This is the roof of a vacuum gripper's chamber, and everything on the gripper is fixed to it. Datum: its centre, x across, y along.

Below it, aluminium bars 15 mm thick form a closed rim, 1,050 by 1,380 outside, and eight 3 mm ribs run along y every 140 mm from x = -490; bars and ribs are welded on. The ribs stand on the chamber's floor plate, 43.5 mm down; air notches 60 mm wide in their top edges leave 65 of every 125 mm touching this plate. Suction reaches 0.35 bar.

On top, with screw sizes:
- hose flange at (0, -585), 100 bore, six M6 on a 134 circle, the first at 30° from x
- four guide blocks at (±275, ±345), four M6 each, 27 from centre both ways
- shaft bearings, M5 at x = 464 and 500, y = 0 and ±605
- cylinder post, M6 at (138, -235) and (170, -235)
- sensor bracket, M6 at (465, -640) and (492, -640)
- M5 vacuum tapping at (380, -10)

Bearings and post repeat half a turn round. Twenty M8 hand screws pass through at x = ±140, ±420, y = 0, ±310, ±620.

The ribs prop this plate against the floor plate, which the suction pulls up just as hard, and so make it a plate of short spans. At 0.35 bar a 140 mm span sees about 0.035 x 140² / 10 = 69 N mm per mm of width; in 6 mm plate that is 69 / 6 = 11 MPa. Over a rib only the 65 mm between notches carry it, which makes 69 x 125 / 65 / 6 = 22 MPa. So the vacuum is easy, and the spare strength serves the guide blocks and bearings that pull on it locally. A thicker plate would only be more for the robot to lift.

I use 6061-T6, which can be welded to the rim and ribs. The welds soften it nearby, another reason for the low stress. The outline follows the rim exactly, with 3 mm corners.

One laser program cuts the outline and all plain holes, so bearings, blocks and posts line up without marking out. Holes are plain clearance: 5.5 for M5, 6.6 for M6, 9 for the hand screws. Only the vacuum tapping is threaded, since a fitting screws straight into it; six millimetres give M5 more than seven turns.

CAD program (CadQuery, mm):

```python
"""Top plate."""

import cadquery as cq

CLEAR = {3: 3.4, 4: 4.5, 5: 5.5, 6: 6.6, 8: 9, 10: 11, 12: 13.5, 16: 17.5, 20: 22, 24: 26}
HEAD_W = 1050
HEAD_L = 1380
PLATE_T = 6
KNOBS = [(x, y) for x in (-420, -140, 140, 420) for y in (-620, -310, 0, 310, 620)]
POSTS = (275, 345)
BLOCK_SCREW = 27
HOSE_AT = (0, -585)
HOSE_SCREW_R = 67
SENSE_AT = (380, -10)  # the vacuum switch's tapping
SHAFT_X = 482
PILLOWS_Y = (-605, 0, 605)
PILLOW_SCREW = 18
LEVER_Y = 235
CYLINDER_X = 170
SENSOR_Y = -640


def corners(x, y, at=(0, 0)):
    return [(at[0] + i * x, at[1] + j * y) for i, j in ((1, 1), (-1, 1), (-1, -1), (1, -1))]


BLOCKS = corners(*POSTS)
BLOCK_SCREWS = [s for at in BLOCKS for s in corners(BLOCK_SCREW, BLOCK_SCREW, at)]
HOSE_BORE = 100
PILLOW_SCREWS = [(SHAFT_X + i * PILLOW_SCREW, y) for y in PILLOWS_Y for i in (-1, 1)]
CYLINDER_POST_SCREWS = [-32, 0]
SENSOR_FOOT = [(465, SENSOR_Y), (492, SENSOR_Y)]


def both_ends(points):
    """Points of the right cup shaft's gear, and those of the left, which is the same turned half round."""
    return [*points, *((-x, -y) for x, y in points)]


result = (
    cq.Workplane("XY")
    .rect(HEAD_W, HEAD_L)
    .extrude(-PLATE_T)
    .edges("|Z")
    .fillet(3)
    .faces(">Z")
    .workplane(origin=(0, 0, 0))
    .pushPoints(KNOBS)
    .hole(CLEAR[8])
    .pushPoints(BLOCK_SCREWS + SENSOR_FOOT)
    .hole(CLEAR[6])
    .pushPoints(both_ends([(CYLINDER_X + x, -LEVER_Y) for x in CYLINDER_POST_SCREWS]))
    .hole(CLEAR[6])
    .pushPoints(both_ends(PILLOW_SCREWS))
    .hole(CLEAR[5])
    .pushPoints([SENSE_AT])
    .hole(5)
    # the hose's bore and its ring of screws
    .pushPoints([HOSE_AT])
    .hole(HOSE_BORE)
    .center(*HOSE_AT)
    .polarArray(HOSE_SCREW_R, 30, 360, 6)
    .hole(CLEAR[6])
)
```
